Closing piece at the back of a small robot motor, three per robot, 3,000 a year. It carries the shaft's rear bearing, the brake and the electronics' posts. Datum: its seat on the motor's case, negative away from the motor; angles from the x axis.

- Case: 76 mm outside, 60 mm bore free for 2 mm, four M3 on 68 mm from 22.5°, for screws 16 mm long reaching 6 mm into it.
- Ball bearing 25 x 37 x 7, from +2 to -5, with a 1.5 mm wave washer behind it that pushes it forward.
- Brake: 56 mm across, seat at -10, three M3 on 48 mm from 0°.
- Posts with M3 studs 8 mm long, on 68 mm: four from 45°, two at 90° and 270°.
- Motor lead: four 1.6 mm cores, leaving the windings 25.5 mm from the axis at 180°.
- 3030 rpm; brake torque 1.2 N m.

The bearing must sit true to the case, so its seat and the locating spigot are turned in one chucking. 6061 bar suits that: it machines cleanly, and 1.2 N m asks little of it.

The spigot is 59.99 mm, only 0.01 mm under the bore. The bearing's pocket is 37 mm and 8.5 mm deep, which is ring plus pressed washer. Behind it a 3.5 mm lip with a 29 mm hole backs the washer and lets the shaft through.

The plate is 10 mm thick: the M3 x 16 screws then reach 6 mm into the case, and the posts' 8 mm studs find full thread. All ten holes for screws and posts share the 68 mm circle at different angles. The brake's three threads go right through.

At 180° a notch 7.2 mm wide, open to the rim, lets the lead out. It leaves 3.4 mm of wall beside the bearing.

CAD program (build123d, mm):

```python
"""Small rear flange. Its seat on the motor's case, the brief's zero, lies at z = -36 here; z rises toward the motor."""

import math
from collections import namedtuple
from build123d import *

REGISTER = 0.01  # clearance of the two pilots that centre a motor shaft in its reducer
LEAD = 0.5  # lead-in chamfer
GAP = 1  # between two links
Metric = namedtuple("Metric", "pitch drill clear head counterbore key flat_key")
METRIC = {
    2.5: Metric(0.45, 2.05, 2.9, 4.5, 5, 2, 1.5), 3: Metric(0.5, 2.5, 3.4, 5.5, 6, 2.5, 2), 4: Metric(0.7, 3.3, 4.5, 7, 8, 3, 2.5),
    5: Metric(0.8, 4.2, 5.5, 8.5, 9.5, 4, 3), 6: Metric(1, 5, 6.6, 10, 11, 5, 4), 10: Metric(1.5, 8.5, 11, 16, 18, 8, 6),
    12: Metric(1.75, 10.2, 13.5, 18, 20, 10, 8),
}
LARGE_PLUG = (20, 24, 11)
MEDIUM_PLUG = (20, 18, 11)
SMALL_PLUG = (12, 13, 7)
Loom = namedtuple("Loom", "name core bend plug bore hole")
ARM_LOOM, WRIST_LOOM = Loom("Large", 5, 20, LARGE_PLUG, 12, 17), Loom("Small", 2.5, 10, SMALL_PLUG, 6, 10)
Lead = namedtuple("Lead", "core bend plug")
Bridge = namedtuple("Bridge", "name size apart pitch")
HEAVY_BRIDGE, LIGHT_BRIDGE = Bridge("Large", (6, 5, 1), 9.8, 10), Bridge("Small", (3.3, 3.3, 1), 6, 7)
Key = namedtuple("Key", "size length shaft hub")
JOINT_TABLE = dict(
    name=("Large", "Medium", "Small"),  # J1 and J2; J3; J4 to J6
    barrel=(186, 150, 106),
    front=(106, 94, 68),  # neck's axis to the rim
    back=(108, 82, 63),  # neck's axis to the top of the cap
    wall=(6, 5, 4),
    ledge=(14, 12, 9),  # the ring that the cartridge is screwed to
    ledge_bore=(152, 120, 78),
    gear=(45, 32, 20),  # frame size of the reducer
    ratio=(121, 121, 101),  # flexspline held, circular spline out
    gear_d=(178, 142, 90),
    gear_circle=(166, 132, 84),
    gear_m=(6, 5, 3),
    gear_screw=(60, 45, 30),
    hat=(5, 5, 4.5),  # rim of the flexspline
    ring_top=(38, 28, 18),  # outer ring of the crossed roller bearing
    roller=(8, 4.5, 2.8),  # its rollers; size 45 is ordered with the largest that its narrow ring takes
    spline_top=(57, 42, 29),
    spline_d=(144, 110, 70),
    pitch_d=(114, 81, 51),
    out_circle=(130, 100, 62),
    out_screw=(35, 30, 22),
    flange=(18, 16, 12),  # output flange
    flange_d=(164, 132, 92),
    tube_d=(30, 25, 17),  # output tube
    tube_bore=(25, 20, 13),
    tail=(28, 24, 16),  # its thread for the output encoder's ring
    tube_seal=((52, 7), (47, 7), (32, 5)),  # in the cam, on the output tube: diameter, width
    output_seal=(8, 4.5, 3.5),  # its width
    cam_seat=(35, 22, 14),  # front end of the motor shaft
    cam_m=(4, 4, 2.5),
    cam_screw=(16, 14, 8),
    cam_web=(9, 7, 5),
    shaft_bore=(34, 28, 19),
    front_bearing=((50, 65), (45, 58), (30, 42)),  # 6810, 6809, 6806
    retainer_d=(87, 78, 57.5),  # the plate behind its outer ring
    retainer_circle=(75, 67, 49),
    retainer_m=(3, 2.5, 2.5),
    retainer_screw=(8, 6, 6),
    rear_bearing=((45, 58), (35, 47), (25, 37)),  # 6809, 6807, 6805
    seal_d=(62, 55, 40),  # shaft seal ahead of the front bearing
    carrier_d=(136, 104, 76),
    carrier_flange=(8, 6, 5),
    rear_m=(5, 4, 3),
    rear_screw=(20, 18, 16),
    stator_d=(115, 85, 60),
    stator_bore=(87, 63, 43),
    stack=(50, 30, 16),
    winding=(6.5, 5.5, 4.5),
    stator_rim=(2.8, 2.2, 1.8),
    slots=(24, 18, 18),
    poles=(28, 20, 16),
    rotor_bore=(72, 51, 33),
    brake_d=(104, 78, 56),
    magnet=(14, 12, 10),  # the brake's body
    brake_m=(4, 3, 3),
    brake_screw=(30, 25, 25),
    key=(Key(4, 10, 2.5, 1.8), Key(3, 10, 1.8, 1.4), Key(2, 8, 1.2, 1)),  # for the brake's hub
    post=(35, 35, 30),  # standoffs under the encoder reader
    spacer=(18, 18, 12),  # standoffs under the driver
    board_d=(156, 122, 82),
    harness=(ARM_LOOM, ARM_LOOM, WRIST_LOOM),  # through the neck
    through=(ARM_LOOM, WRIST_LOOM, WRIST_LOOM),  # through the output tube
    bridge=(HEAVY_BRIDGE, HEAVY_BRIDGE, LIGHT_BRIDGE),
    lead=(Lead(4, 20, LARGE_PLUG), Lead(3.2, 13, MEDIUM_PLUG), Lead(1.6, 10, SMALL_PLUG)),
    cap_count=(8, 8, 6),  # screws round the cap
    gear_nm=(523, 178, 52), gear_mean=(806, 281, 64), peak=(1070, 459, 107),  # the reducer: at 2000 rpm, highest mean torque, repeated peak
    momentary=(2033, 892, 191), tilting=(1250, 580, 187),  # what it bears when the brake stops it, and the running moment on its bearing
    motor_nm=(8.2, 3.1, 0.8), amps=(37, 19, 7), brake_nm=(10, 3.5, 1.2), speed=(120, 120, 180),
    gear_grams=(5900, 2900, 810), motor_grams=(2155, 800, 270), brake_grams=(950, 500, 220),
)
EFFICIENCY = 0.75  # of a reducer
REAR_SCREWS = 4
BRAKE_SCREWS = 3
POSTS = 4
PILOT = 3  # depth of the pilots on circular spline and cam
SEAL_STEP = 1  # the output seal's shoulder
BEARING_W = 7
SEAL_W = 5
WAVE_W = 1.5
RETAINER_PLATE = 2
PROUD = 0.1
SNAP_RING = (2.3, 1.5)
SNAP_PLAY = 0.05
SNAP_GROOVE, SNAP_DEPTH = 1.6, 0.4  # its groove, which keeps it spread, so that it clings beyond the motor's top speed
WINDING_AIR = 1  # at both ends of the potted windings
REAR_FLANGE, REAR_SPIGOT = 10, 2
ARMATURE, LINING, BRAKE_PLATE, AIR_GAP = 2.5, 3, 2, 0.1
ENCODER_RING = 3
ENCODER_GAP = 2
TAIL_STOP = 1
TAIL_THREAD = 3
BOARD, GRIP_PLATE = 1.6, 2
LIP = 10
GRIP_RIM = 2
CAP_HEIGHT = 7
CAP_RING = 9


class Joint:
    """One column of the table, and the levels along the axis that follow from it."""

    def __init__(self, column):
        vars(self).update({key: row[column] for key, row in JOINT_TABLE.items()})
        self.socket = self.spline_top - PILOT  # where the next link begins
        self.face = self.socket + self.flange
        self.rim = self.socket - GAP
        self.neck = self.rim - self.front
        self.end = self.neck - self.back + CAP_HEIGHT
        self.seat = -self.carrier_flange
        self.hub = self.seat + BEARING_W + 2 + SEAL_W
        self.bearing = self.seat - PROUD  # rear face of the fixed bearing
        self.groove = self.bearing + BEARING_W + SNAP_RING[1] + SNAP_PLAY - SNAP_GROOVE
        self.groove_d = self.front_bearing[0] - 2 * SNAP_DEPTH
        self.stack_top = self.seat - RETAINER_PLATE - WINDING_AIR - self.winding
        self.stack_end = self.stack_top - self.stack
        self.carrier_end = self.stack_end - self.winding - WINDING_AIR - REAR_SPIGOT
        self.rear_seat = self.carrier_end + REAR_SPIGOT
        self.rear = self.carrier_end - REAR_FLANGE
        self.disc = self.rear - self.magnet - ARMATURE - AIR_GAP
        self.brake_end = self.disc - LINING - AIR_GAP - BRAKE_PLATE
        self.reader = self.rear - self.post
        self.rings = self.reader + ENCODER_GAP
        self.shaft_end = self.rings + ENCODER_RING + 1
        self.tube_end = self.rings - TAIL_THREAD + TAIL_STOP
        self.plate = self.reader - BOARD - GRIP_PLATE
        self.board = self.plate - self.spacer
        self.cam_top = self.spline_top - 1.5
        self.hat_bore = self.spline_d + 2
        self.hat_ring, self.spline_ring = self.hat_bore + 3, self.pitch_d + 3  # bores of the reducer's O-rings
        self.output_seal_d = self.gear_d + 2 * SEAL_STEP
        self.plate_d = self.barrel - 2 * LIP - 1
        self.inlet = (self.plate_d - self.harness.hole) / 2 - GRIP_RIM  # radius of the grip for the loom from the neck
        self.rear_circle = (self.carrier_d + self.stator_d) / 2
        self.cam_circle = (self.front_bearing[0] + self.shaft_bore) / 2
        self.brake_circle = self.brake_d - 8
        self.cap_circle = self.barrel - CAP_RING
        self.rated = min(self.gear_mean, int(self.motor_nm * self.ratio * EFFICIENCY))


SMALL = Joint(2)


def broken(outline):
    """An outline of (r, z) corners, with those that carry a third number chamfered by it."""
    points = []
    for before, corner, after in zip(outline[-1:] + outline[:-1], outline, outline[1:] + outline[:1]):
        if not any(corner[2:]):
            points.append(corner[:2])
            continue
        for other in (before, after):
            share = corner[2] / math.dist(corner[:2], other[:2])
            points.append(tuple(a + (b - a) * share for a, b in zip(corner[:2], other[:2])))
    return points


def half_section(outline):
    """The half section of a round piece, ready to revolve; it lies on the side of -x."""
    with BuildSketch(Plane((0, 0, 0), x_dir=(-1, 0, 0), z_dir=(0, 1, 0))) as half:
        Polygon(*broken(outline), align=None)
    return half.sketch


FLIP = Rot(180, 0, 0)
DOWN = (Align.CENTER, Align.CENTER, Align.MAX)


def circle(d, count, z, start=0, under=False):
    """Places on a bolt circle; their z points out of the face, which looks down if under."""
    return [Rot(0, 0, start + k * 360 / count) * Pos(d / 2, 0, z) * (FLIP if under else Pos()) for k in range(count)]


def bore(d, depth, places):
    with Locations(*places):
        Cylinder(d / 2, depth, align=DOWN, mode=Mode.SUBTRACT)


def rear_screws(j, z):
    return circle(j.rear_circle, REAR_SCREWS, z, 22.5, under=True)


def posts(j, z):
    return circle(j.rear_circle, POSTS, z, 45, under=True)


def reader_screws(j, z):
    return circle(j.rear_circle, 2, z, 90, under=True)


def brake_screws(j, z):
    return circle(j.brake_circle, BRAKE_SCREWS, z, under=True)


def rear_flange_outline(j):
    bearing, spigot, r, floor = j.rear_bearing[1] / 2, (j.stator_d - REGISTER) / 2, j.carrier_d / 2, j.rear_seat - BEARING_W - WAVE_W
    return [(bearing - 4, j.rear, 0.3), (r, j.rear, LEAD), (r, j.carrier_end), (spigot, j.carrier_end), (spigot, j.rear_seat, LEAD),
            (bearing, j.rear_seat, LEAD), (bearing, floor), (bearing - 4, floor)]


def end_turns(j):
    """Their bore and diameter."""
    return j.stator_bore + 2.6, j.stator_d - 2 * j.stator_rim


def lead_slot(j):
    """The notch for the motor lead: the radius at which its round end is centred, and its width."""
    return sum(end_turns(j)) / 4, 2 * j.lead.core + 4


j = SMALL

at, width = lead_slot(j)
with BuildPart() as part:
    revolve(half_section(rear_flange_outline(j)), Axis.Z)
    bore(METRIC[j.rear_m].clear, REAR_FLANGE, rear_screws(j, j.rear))
    bore(3, REAR_FLANGE, posts(j, j.rear) + reader_screws(j, j.rear))
    bore(j.brake_m, REAR_FLANGE + REAR_SPIGOT, brake_screws(j, j.rear))
    with BuildSketch(Plane.XY.offset(j.rear)):
        with Locations((-at - 10, 0)):
            SlotCenterToCenter(20, width)
    extrude(amount=REAR_FLANGE + REAR_SPIGOT, mode=Mode.SUBTRACT)

result = part.part
```
